When a circuit breaker opens, two bought dampers stop its main shaft. They stand upright side by side in the right rear corner of the sheet frame, and need a mount there.

- Damper bodies: thread M20 x 1.5, axes 34 mm apart, each locked by a nut on top of the mount.
- The mount's underside is 185 mm above the base. A switch limits the room at 204 mm.
- Right wall: 4 mm S235 sheet, its inner face 22 mm to the right of the right damper's axis.
- Back wall: 3 mm sheet. At 185 mm height its inner face is 87.2 mm behind the dampers' axes, and it leans forward by 2.4 mm for each 10 mm of height.
- Load: the dampers together take an estimated 46 J over 11.5 mm, pushing the mount upward, 10,000 times.
- Quantity: 2,000 a year.

The mount must hold two threaded dampers against a hard upward push. Their mean force is 46 J / 0.0115 m = 4.0 kN.

A bracket on the right wall alone would not do. The force acts 39 mm from that wall, which makes 156 N m. Half goes up and half down into 4 mm sheet along a 104 mm joint: 78,000 / (104 x 4² / 6) = 280 MPa, more than S235 bears. So I fill the corner with one flat plate, 76 x 104 mm, and weld it to both walls.

It is laser-cut from 12 mm S235, then tapped. That thickness gives each damper eight turns of thread, and the plate ends at 197 mm, under the switch. At the front and left, 10 mm of steel remains beside the holes.

The rear edge is cut square. Its top touches the leaning wall, and the gap of 2.9 mm at the bottom takes weld. The plate is powder-coated with the frame.

The model, in CadQuery:

```python
"""Damper block. Its origin is midway between the dampers' axes, on the underside, 185 above the base; x points right, y to the rear, z up."""

import math
import cadquery as cq

SIDE_X = 292
FRAME_T = 4
SHELF_T = 5
BACK_T = 3
INSIDE_X = SIDE_X - FRAME_T
BOX_Y = 168
SHELF_Z = 69
UNDER_Z = SHELF_Z - SHELF_T
KNEE_Z = 231
SHELF_Y = 208
MAIN = (141, 126)
ARM_T = 10
ARM_R = 55
ARM_ANGLE = 162
DAMPER_ARM_X, DAMPER_PITCH, DAMPER_BLOCK_Z, DAMPER_BLOCK_T, DAMPER_BLOCK_RIM = 244, 34, 185, 12, 20
ABSORBER_D = 20  # body thread


def polar(radius, angle, centre=(0, 0)):
    return (centre[0] + radius * math.cos(math.radians(angle)), centre[1] + radius * math.sin(math.radians(angle)))


ARM_PIN = polar(ARM_R, ARM_ANGLE, MAIN)
DAMPER_X = DAMPER_ARM_X + ARM_T / 2
DAMPER_HOLES = [(s * DAMPER_PITCH / 2, 0) for s in (-1, 1)]

slope = (SHELF_Y - BOX_Y) / (KNEE_Z - UNDER_Z)
wall = BOX_Y + (KNEE_Z - DAMPER_BLOCK_Z - DAMPER_BLOCK_T) * slope - BACK_T * math.hypot(1, slope)
u0, u1 = -DAMPER_PITCH / 2 - DAMPER_BLOCK_RIM, INSIDE_X - DAMPER_X
v0, v1 = -DAMPER_BLOCK_RIM, wall - ARM_PIN[0]

result = (
    cq.Workplane("XY", origin=(u0, v0, 0))
    .box(u1 - u0, v1 - v0, DAMPER_BLOCK_T, centered=False)
    .faces(">Z")
    .workplane(origin=(0, 0, 0))
    .pushPoints(DAMPER_HOLES)
    .hole(ABSORBER_D)  # M20 x 1.5
)
```
